Middle housing of a drone's stabilised camera, between a front and a back plate. Datum: where roll and tilt axes cross; x right along the tilt axis, y aft, z up, mm.

- Tilt motor at x −40: two M3 screws at y ±8, pilot 10 across. Its rim, 0.5 off the housing, has a stop notch on radius 19.2, 4 wide and 2.3 deep. The notch's centre line spans 180°, centred 30° below aft.
- Pivot at x 60: journal 5.5, two M3 at y ±8.
- End plates at y ±44, 52 high: 2.2 mm screws at z ±22.7, x −23.5 and 43.5 in front, ±23.5 behind.
- Zoom camera: underside z −19.5, M2.5 at (−16, ±18). Controller: same level, M2.5 at (14, 12), (48, 12).
- Tilt runs 45° up to 120° down, roll ±45°. A fixed arm, 15 wide and centred on x 0, passes behind the crossing, its underside 70 above it.
- Light rain; 150 yearly.

A tapering tube with columns and pads inside would need a costly core in a mould, and 150 a year do not repay it. I sinter it in PA12 with 1.8 mm walls. The slanting right side at the back is thinner: it is set in 1.8 mm sideways, which leaves 1.8 × 19/√(19² + 20²) = 1.2 mm square to the wall, still enough to sinter. The top, which falls 7 mm over the same 19, keeps 1.7 mm.

The front is 100 mm wide, from x −40 to 60. At the back the right side draws in to x 40. A full-width back corner would lie √(60² + 44² + 26²) = 79 mm from the crossing and could strike the arm at 70; drawn in, it lies at 65. The top corner at y 25, where the side begins to draw in, lies at √(60² + 25² + 33²) = 73 mm and clears the arm sideways: up to 45° of roll it comes no nearer to the arm's middle than (60 − √(25² + 33²))/√2 = 13 mm, and the arm ends at 7.5. The top corners in front lie at 79 too, but they come highest at 45° up, still (44 − 26)/√2 = 13 mm ahead of the crossing, and the arm is behind it. The top rises to a shallow crown in the middle.

Both sides thicken to 3 mm round the motor and pivot screws. A curved tab, 2 mm wide and 2.2 mm high, stands on the motor side at radius 19.2 mm. Its centre line spans 20°, centred 67.5° below aft, and its round ends meet the notch's 0.5° beyond the tilt range.

Columns 10 mm long take the thread-forming screws of the end plates. Pads on the floor bring camera and controller to their level, with countersunk screws from below.

The part in build123d (millimetres):

```python
"""Camera body. Sintered nylon between two metal ends"""

import math
from build123d import *

CLEAR = {2: 2.4, 2.5: 2.9, 3: 3.4, 4: 4.5}
PILOT = {2.2: 1.8, 2.9: 2.3}  # thread-forming screws in plastic
ROTOR_SCREWS, ROTOR_PILOT = [(-8, 0), (8, 0)], (10, 1)
STOP_R = 19.2
STOP_W = 2
STOP_H = 2.2
TILT_STOP = (-67.5, 20)
CAMERA_X, CAMERA_HALF_L, CAMERA_HALF_H, CAMERA_R = (-40, 60), 50, 26, 3.5
BEZEL_T = 6
CAMERA_WALL = 1.8
CAMERA_CROWN = 3
CAMERA_TOP, CAMERA_TOP_Y, CROWN_X, CROWN_HALF = 33, (-5, 25), 14, 34
CAMERA_BACK_X = (CAMERA_X[0], 40)  # the body narrows toward its back, so that it passes under the pan arm at any roll and tilt
CAMERA_SCREWS = {end: [(x, z) for x in (-23.5, right) for z in (-22.7, 22.7)] for end, right in ((-1, 43.5), (1, 23.5))}
ZOOM_BLOCK, ZOOM_SCREWS = (16, 19.5), [(-16, -18), (-16, 18)]  # half width and height
CONTROL_SCREWS = [(14, 12), (48, 12)]


def way(place, *local):
    return tuple(round(v, 7) for v in (place * Pos(*local)).position - place.position)


ADD, CUT, KEEP = Mode.ADD, Mode.SUBTRACT, Mode.INTERSECT
ALONG = {"x": Vector(1, 0, 0), "y": Vector(0, 1, 0), "z": Vector(0, 0, 1)}
CENTRE = [(0, 0)]


def across(axis, level):
    return {"x": Plane.YZ.offset(level), "y": Plane.XZ.offset(-level), "z": Plane.XY.offset(level)}[axis]


def pull(sketch, span, axis="z", mode=ADD, on=Location()):
    """Extrudes a flat sketch from one level to another, in the frame "on"."""
    return extrude(on * across(axis, span[0]).location * sketch, span[1] - span[0], dir=way(on, *ALONG[axis]), mode=mode)


def rod(d, span, at=CENTRE, axis="z", mode=ADD, on=Location()):
    with BuildSketch() as discs, Locations(*at):
        Circle(d / 2)
    pull(discs.sketch, span, axis, mode, on)


def cone(diameters, span, at=CENTRE, axis="z", mode=CUT, on=Location()):
    heading = ALONG[axis] * math.copysign(1, span[1] - span[0])
    for spot in at:
        base = Plane(across(axis, span[0]).from_local_coords(spot), z_dir=heading)
        add(on * Solid.make_cone(diameters[0] / 2, diameters[1] / 2, abs(span[1] - span[0]), base), mode=mode)


def hole(d, span, at=CENTRE, axis="z", lead=0, on=Location()):
    """A hole from its mouth, span[0], which may have a lead-in."""
    rod(d, span, at, axis, CUT, on)
    if lead:
        cone((d + 2 * lead, d), (span[0], span[0] + math.copysign(lead, span[1] - span[0])), at, axis, on=on)


def countersunk(d, span, at=CENTRE, axis="z"):
    """A clearance hole for an ISO 10642 screw whose head lies flush at span[0]."""
    head = 2.24 * d
    hole(CLEAR[d], span, at, axis, lead=(head - CLEAR[d]) / 2)


def rectangle(u, v):
    return [(u[0], v[0]), (u[1], v[0]), (u[1], v[1]), (u[0], v[1])]


def block(x, y, z, r=0, axis="z", mode=ADD, on=Location()):
    """A box, with the edges along the axis rounded."""
    u, v, span = {"x": (y, z, x), "y": (x, z, y), "z": (x, y, z)}[axis]
    prism(rectangle(u, v), span, r, axis, mode, on)


def outline(points, r=0):
    turning = sum(a[0] * b[1] - a[1] * b[0] for a, b in zip(points, points[1:] + points[:1]))
    with BuildSketch() as shape:
        Polygon(*(points if turning > 0 else points[::-1]), align=None)
        if r:
            fillet(shape.vertices(), r)
    return shape.sketch


def prism(points, span, r=0, axis="z", mode=ADD, on=Location()):
    pull(outline(points, r), span, axis, mode, on)


def slot(a, b, width, span, axis="z", mode=CUT):
    with BuildSketch() as shape:
        SlotCenterPoint(((a[0] + b[0]) / 2, (a[1] + b[1]) / 2), b, width)
    pull(shape.sketch, span, axis, mode)


def stop_arc(middle, arc, width):
    """A round-ended piece of the circle on which the stops lie."""
    with BuildSketch() as shape:
        SlotArc(Edge.make_circle(STOP_R, start_angle=middle - arc / 2, end_angle=middle + arc / 2), width)
    return shape.sketch


BODY_HALF_L, CAMERA_SIDE = CAMERA_HALF_L - BEZEL_T, 3  # thickness of both side walls at the tilt axis
CAMERA_FLOOR = CAMERA_WALL - CAMERA_HALF_H
CAMERA_SECTIONS = [(-BODY_HALF_L, CAMERA_X, CAMERA_HALF_H), *[(y, CAMERA_X, CAMERA_TOP) for y in CAMERA_TOP_Y], (BODY_HALF_L, CAMERA_BACK_X, CAMERA_HALF_H)]  # y, sides, top


def camera_skin(inset=0):
    with BuildPart() as skin:
        for y, (left, right), top in CAMERA_SECTIONS:
            with BuildSketch(across("y", y)):
                add(outline(rectangle((left + inset, right - inset), (inset - CAMERA_HALF_H, top - inset)), CAMERA_R - inset))
        loft(ruled=True)
    return skin.part


with BuildPart() as body:
    add(camera_skin())
    add(camera_skin(CAMERA_WALL), mode=CUT)
    for end, screws in CAMERA_SCREWS.items():
        for x, z in screws:
            slot((x, z), (x, 1.4 * z), 5.6, (end * BODY_HALF_L, end * (BODY_HALF_L - 10)), "y", ADD)
        hole(PILOT[2.2], (end * BODY_HALF_L, end * (BODY_HALF_L - 10)), screws, "y")
    add(camera_skin(), mode=KEEP)
    for (y, _, top), half, rise in zip(CAMERA_SECTIONS[1:], (20, CROWN_HALF, 20), (-0.3, CAMERA_CROWN, -0.3)):
        with BuildSketch(across("y", y)):
            with BuildLine():
                crown = ThreePointArc((CROWN_X - half, top - 0.8), (CROWN_X, top + rise), (CROWN_X + half, top - 0.8))
                Line(crown @ 1, crown @ 0)
            make_face()
    loft(ruled=True)
    pull(stop_arc(*TILT_STOP, STOP_W), (CAMERA_X[0] - STOP_H, CAMERA_X[0]), "x")  # runs in the notch of the tilt motor's can
    rod(30, (CAMERA_X[0], CAMERA_X[0] + CAMERA_SIDE), axis="x")
    rod(26, (CAMERA_X[1] - CAMERA_SIDE, CAMERA_X[1]), axis="x")
    hole(ROTOR_PILOT[0] + 0.3, (CAMERA_X[0], CAMERA_X[0] + CAMERA_SIDE), axis="x")
    hole(CLEAR[3], (CAMERA_X[0], CAMERA_X[0] + CAMERA_SIDE), ROTOR_SCREWS, "x")
    hole(5.9, (CAMERA_X[1], CAMERA_X[1] - CAMERA_SIDE), axis="x")
    countersunk(3, (CAMERA_X[1], CAMERA_X[1] - CAMERA_SIDE), ROTOR_SCREWS, "x")
    for x, y in ZOOM_SCREWS:
        block((x - 12, x + 12), (y - 4, y + 4), (CAMERA_FLOOR, -ZOOM_BLOCK[1]))
    rod(7, (CAMERA_FLOOR, -ZOOM_BLOCK[1]), CONTROL_SCREWS)
    countersunk(2.5, (-CAMERA_HALF_H, -ZOOM_BLOCK[1]), ZOOM_SCREWS + CONTROL_SCREWS)

result = body.part
```
